A cross tube ties together two brackets that swing with an underwater camera housing. This part closes one end of the tube and gives the bracket's screw something to hold.

- Tube: PVC pipe, 32 mm outside, 27.2 mm bore, 206 mm long. Two 4.5 mm holes at mid-length, opposite each other, flood and drain it.
- Brackets: 5 mm plates with inner faces 212 mm apart, each with one countersunk M5 x 25 screw on the tube's axis.
- Load: 160 N across the axis at each end, if the vehicle is set down on a stone under the tube.
- Always wet in use, in salt or fresh water.
- The joint to the tube is permanent; the screw comes out for service.
- 80 a year.

PVC joins PVC with solvent cement, so the plug is turned from PVC bar. Its spigot is 26.8 mm in diameter, which leaves 0.2 mm a side for cement, and 18 mm long, for about 1,500 mm² of bond. The inner end is chamfered to start it in the pipe.

A 3 mm rim, flush with the pipe at 32 mm, fills the gap to the bracket: 206 + 2 x 3 = 212 mm. It also stops the plug from sliding in.

The M5 thread runs right through, 21 mm. Plastic threads need length, and the screw fills about 20 mm of it. The 160 N then bears on 5 x 20 mm, 1.6 MPa on average. Being open at the back, the thread also drains, into the tube and out through its holes.

The part in build123d (millimetres):

```python
"""Front plug."""

from build123d import *

CLEAR = {2: 2.4, 2.5: 2.9, 3: 3.4, 4: 4.5, 5: 5.5, 6: 6.6}
PIPE_D = 32
PIPE_WALL = 2.4
CROSS_CAP = 3
PLUG_L = 18


def outline(points, plane=Plane.XY):
    """A closed sketch through corners (u, v) or (u, v, radius)."""
    with BuildSketch(plane) as sketch:
        with BuildLine():
            Polyline(*[p[:2] for p in points], close=True)
        make_face()
        for u, v, *radius in points:
            if radius and radius[0]:
                fillet(sketch.vertices().sort_by_distance((u, v, 0))[0], radius[0])
    return sketch.sketch


def turn(profile):
    """Revolves corners (r, z) about the z axis."""
    revolve(outline(profile, Plane.XZ), Axis.Z)


def pipe_plug(cap, edge, *neck, bore=CLEAR[5]):
    """Its shoulder is z = 0."""
    r, inside = PIPE_D / 2, PIPE_D / 2 - PIPE_WALL - 0.2
    turn([(bore / 2, -PLUG_L), (inside - 1, -PLUG_L), (inside, 1 - PLUG_L), (inside, 0), (r, 0), (r, cap - edge), (r - edge, cap), *neck, (bore / 2, neck[-1][1] if neck else cap)])


with BuildPart() as plug:  # tapped M5 for the side bracket's screw
    pipe_plug(CROSS_CAP, 0.5, bore=5)

result = plug.part
```
